A welding robot's tilting hand holds the last motor. Its datum is where the tilt axis crosses the motor's axis, which points forward.

On one side, 28.5 mm out, is the tilt reducer's output: 42 mm diameter, eight M4 threads on 26 mm, a 3 mm dowel hole on 30 mm. On the other, a bearing, 37 mm outside, sits from 25 to 32 mm; behind it a cable tube's 33.4 × 1.7 mm flange with two ears must not turn. A drive head bolts on 54 mm ahead with four M4 at 51 × 60 mm and two 3 mm dowels. Its motor, 40 mm square, reaches 100 mm back; plugs on top need finger access. A 102 × 50 mm lid goes 43 mm above the axis. To set the tilt's zero, a 5 mm gauge pin comes through the wrist into the bearing side, 47 mm ahead and 14 mm up.

The wrist leaves a 70 mm gap and a 70 mm swing radius behind. Tilt torque peaks at 35 N m. Spatter; 600 a year.

A closed box round the motor is stiff and light, and at 600 a year a sand casting in A356 gives it for the price of a pattern and cores. It is parted on the middle plane.

It is 64 mm wide, 3 mm clear on each side of the gap. The rear corners are rounded, and with the lid on, the furthest point behind swings at 68 mm.

The front wall is 15 mm thick, so it holds the M4 threads round the motor's opening. The motor slides in from the front, and a channel above lets its plugs' block pass. A 56 × 30 mm window under the lid gives access to them.

The reducer's screws go in from the bearing side, through a 34 mm bore, onto a 4 mm floor. Clamped to 3 N m, the eight M4 hold about 58 N m by friction, against 35. Two notches behind the bearing hold the cable tube's ears. An 8 mm reamed hole on the tilt axis lines up pilot and bearing seat when they are milled from opposite sides.

CAD program (CadQuery, mm):

```python
"""Hand. J5 is the tilt axis, J6 the last motor's. The nose is the drive head, the arbor the cable tube, and the stub the wrist's hollow pin in the bearing."""

import math
import cadquery as cq

DRAFT, STOCK, LEAD_IN, TIGHT = 1, 3, 0.5, 0.02
DRILL_POINT = 140
GASKET_SEAT = 1
TAP_DRILL = {3: 2.5, 4: 3.3, 5: 4.2, 6: 5, 8: 6.8, 10: 8.5}
CLEARANCE = {3: 3.4, 4: 4.5, 5: 5.5, 6: 6.6, 8: 9, 16: 18}
GAUGE_D = 5

J5_PILOT_D = 42
J5_SCREW_PCD, J5_SCREW_GRIP = 26, 4
J5_DOWEL_PCD, J5_DOWEL_ANGLE, J5_DOWEL_D = 30, 22.5, 3
J5_OUTPUT_Y = -28.5
HAND_Y = 32
BEARING_D, BEARING_WIDTH = 37, 7  # 6805-2RS, pressed on the stub and free to slide in the hand
J5_GAUGE = (47, 14)
ARBOR_Y = 23
HAND_BORE, ARBOR_EAR = 34, (16.4, 4)  # two ears lie in notches behind the bearing, which shuts them in
HAND_X, HAND_Z = (-54, 54), (-38, 43)
HAND_WINDOW = (56, 30)
SOCKET_CHANNEL = (24, 33)  # the J6 motor's sockets pass it as the motor slides in
HAND_GASKET = (HAND_WINDOW[0] + 8, HAND_WINDOW[1] + 8, 12)
SCREW_FACE_Y = J5_OUTPUT_Y + J5_SCREW_GRIP


def block(x, y, z, along, r):
    """A box from its ranges, with the edges along one axis rounded by r."""
    return (
        cq.Workplane("XY", origin=(x[0], y[0], z[0]))
        .box(x[1] - x[0], y[1] - y[0], z[1] - z[0], centered=False)
        .edges(f"|{along}")
        .fillet(r)
    )


def turned_about_y(points):
    return cq.Workplane("XY").polyline(points).close().revolve(360, (0, 0, 0), (0, 1, 0))


def drilled(d, depth, thread=0):
    """A blind hole from its mouth along -z. With thread: tapped so deep, and d is the thread's size."""
    r = (TAP_DRILL[d] if thread else d) / 2
    steps = [(d / 2, -thread), (r, -thread)] if thread else []
    point = r / math.tan(math.radians(DRILL_POINT / 2))
    return (
        cq.Workplane("XZ")
        .polyline([(0, 0), (d / 2, 0), *steps, (r, -depth), (0, -depth - point)])
        .close()
        .revolve(360, (0, 0, 0), (0, 1, 0))
    )


def hand_body():
    x0, x1, z0, z1 = HAND_X[0], HAND_X[1] + STOCK, HAND_Z[0], HAND_Z[1] + STOCK
    side = (
        cq.Sketch()
        .polygon([(x0, z0), (x1, z0), (x1, z1), (x0, z1), (x0, z0)])
        .vertices("<X and <Y")
        .fillet(14)
        .reset()
        .vertices(">X or >Y")
        .fillet(7)
        .reset()
    )
    half = (
        cq.Workplane("XZ")
        .placeSketch(side)
        .extrude(HAND_Y, taper=DRAFT)
        .faces("<Y")
        .edges()
        .fillet(6)
    )
    return half.union(half.mirror("XZ"))


def hand_room():
    """The J6 motor's room"""
    room = (
        block((HAND_X[0] + 6, 39), (-22, 23), (HAND_Z[0] + 7, HAND_Z[1] - 7), "Y", 7)
        .faces("|Y")
        .edges()
        .fillet(3)
    )
    front = (30, HAND_X[1] + 10)
    room = room.union(block(front, (-21.5, 22), (-22, 22), "X", 5))
    room = room.union(block(front, (-SOCKET_CHANNEL[0] / 2, SOCKET_CHANNEL[0] / 2), (12, SOCKET_CHANNEL[1]), "X", 3))
    for x in ((13, 24), (-24, -13)):
        room = room.cut(block(x, (ARBOR_Y - 1.5, HAND_Y), (-6, 6), "Y", 3))
    w, h = HAND_WINDOW
    room = room.union(block((-w / 2, w / 2), (-h / 2, h / 2), (20, HAND_Z[1] + 10), "Z", 8))
    return room.union(cq.Workplane("XZ", origin=(0, 15, 0)).circle(15).extrude(-(HAND_Y + 5 - 15)))


part = hand_body().cut(hand_room())

# front face and cover face
part = part.cut(
    cq.Workplane("YZ", origin=(HAND_X[1], 0, 0)).rect(2 * HAND_Y + 10, 2 * HAND_Z[1] + 16).extrude(STOCK + 1)
)
part = part.cut(
    cq.Workplane("XY", origin=(0, 0, HAND_Z[1])).rect(2 * HAND_X[1] + 14, 2 * HAND_Y + 10).extrude(STOCK + 1)
)

# J5 output pilot
r = J5_PILOT_D / 2
part = part.cut(turned_about_y([
    (0, J5_OUTPUT_Y), (r, J5_OUTPUT_Y), (r, -HAND_Y + LEAD_IN), (r + LEAD_IN, -HAND_Y), (0, -HAND_Y)]))

# bearing seat
r = (BEARING_D + TIGHT) / 2  # G7
floor = HAND_Y - BEARING_WIDTH - 0.5
part = part.cut(turned_about_y([
    (0, floor), (r, floor), (r, HAND_Y - LEAD_IN), (r + LEAD_IN, HAND_Y), (0, HAND_Y)]))

# J5 screw face
screw_face = cq.Workplane("XZ", origin=(0, SCREW_FACE_Y, 0))
part = part.cut(screw_face.circle(HAND_BORE / 2).extrude(-2 * HAND_Y))

# arbor notches
part = part.cut(
    cq.Workplane("XZ", origin=(0, ARBOR_Y, 0))
    .pushPoints([(ARBOR_EAR[0], 0), (-ARBOR_EAR[0], 0)])
    .circle(ARBOR_EAR[1] / 2)
    .extrude(-2)
)

# gasket seat
w, h, r = HAND_GASKET
part = part.cut(
    block((-w / 2, w / 2), (-h / 2, h / 2), (HAND_Z[1] - GASKET_SEAT, HAND_Z[1]), "Z", r)
)

# J5 output screws, dowel and centre hole
part = part.cut(
    screw_face.polarArray(J5_SCREW_PCD / 2, 0, 360, 8).circle(CLEARANCE[4] / 2).extrude(J5_SCREW_GRIP)
)
angle = math.radians(J5_DOWEL_ANGLE)
part = part.cut(
    screw_face.pushPoints([(J5_DOWEL_PCD / 2 * math.cos(angle), J5_DOWEL_PCD / 2 * math.sin(angle))])
    .circle(J5_DOWEL_D / 2)
    .extrude(J5_SCREW_GRIP)
)
part = part.cut(
    screw_face.circle(8 / 2).extrude(J5_SCREW_GRIP + HAND_Y + J5_OUTPUT_Y + 1)  # brings pilot and bearing seat in line
)

# J5 gauge hole
part = part.cut(
    drilled(GAUGE_D, 6).rotate((0, 0, 0), (1, 0, 0), -90).translate((J5_GAUGE[0], HAND_Y, J5_GAUGE[1]))
)

# nose screws
nose_screw = drilled(4, 11.4, 10).rotate((0, 0, 0), (0, 1, 0), 90)
for y, z in ((25.5, 30), (-25.5, 30), (-25.5, -30), (25.5, -30)):
    part = part.cut(nose_screw.translate((HAND_X[1], y, z)))

# nose dowels
nose_dowel = drilled(3, 7).rotate((0, 0, 0), (0, 1, 0), 90)
for way in (1, -1):
    part = part.cut(nose_dowel.translate((HAND_X[1], way * 27, -way * 19)))

# cover screws
part = part.cut(
    cq.Workplane("XY", origin=(0, 0, HAND_Z[1]))
    .rect(66, 38, forConstruction=True)
    .vertices()
    .circle(3 / 2)
    .extrude(-8)
)

result = part
```
